- Job: end the turn of a robot's frame on its base after slightly more than 360°. The frame's dog tips this part to one side or the other, and it then blocks the dog.
- Pivot: a 16 mm dowel, level and pointing at the frame's axis, 325 mm out from it. All heights below are from the pivot.
- Base: a pocket 46 mm wide along the dowel. Its two flanks lean 24° either way, each 22 mm off a line through the pivot, and end at a rim 88 mm up. Around the pivot the pocket is 68 mm across.
- Dog: 70 mm wide, with its underside 175 mm up.
- Other parts of the frame sweep past 224 mm up when this part leans.
- Load: 12.25 kNm of drive torque, which is 38 kN at the dog. A run into the stop at full speed may bend this part, which is then replaced.
- Oil mist and water; 300 a year.

The pin is a beam over the pocket's rim. The dog pushes about 90 mm above that rim, so the bending moment is 38 kN × 90 mm = 3.4 kNm. At 44 mm diameter the section modulus is 8,360 mm³ and the stress about 410 MPa. That calls for quenched and tempered 42CrMo4, with a yield of some 650 MPa. The diameter also matches the flanks and leaves 1 mm of play each side in the 46 mm pocket.

The pin reaches 225 mm above its pivot. Leaning at 24°, its top stands about 213 mm up: it overlaps the dog by 38 mm and passes under the frame's other parts with 11 mm to spare.

Below the pivot it ends after 22 mm, so its corners turn freely in the 68 mm pocket. The cross hole is 16.2 mm, loose enough to swing on the dowel. It is turned from bar, with 3 mm chamfers at both ends, then drilled.

The model, in CadQuery:

```python
"""Stop pin."""

import cadquery as cq

STOP_PIN_D = 44
START, END = -22, 225
LEAD = 3
PIVOT_HOLE_D = 16.2

pivot_hole = cq.Workplane("XZ").circle(PIVOT_HOLE_D / 2).extrude(STOP_PIN_D / 2 + 1, both=True)

result = (
    cq.Workplane("XY", origin=(0, 0, START))
    .circle(STOP_PIN_D / 2)
    .extrude(END - START)
    .edges("%CIRCLE")
    .chamfer(LEAD)
    .cut(pivot_hole)
)
```
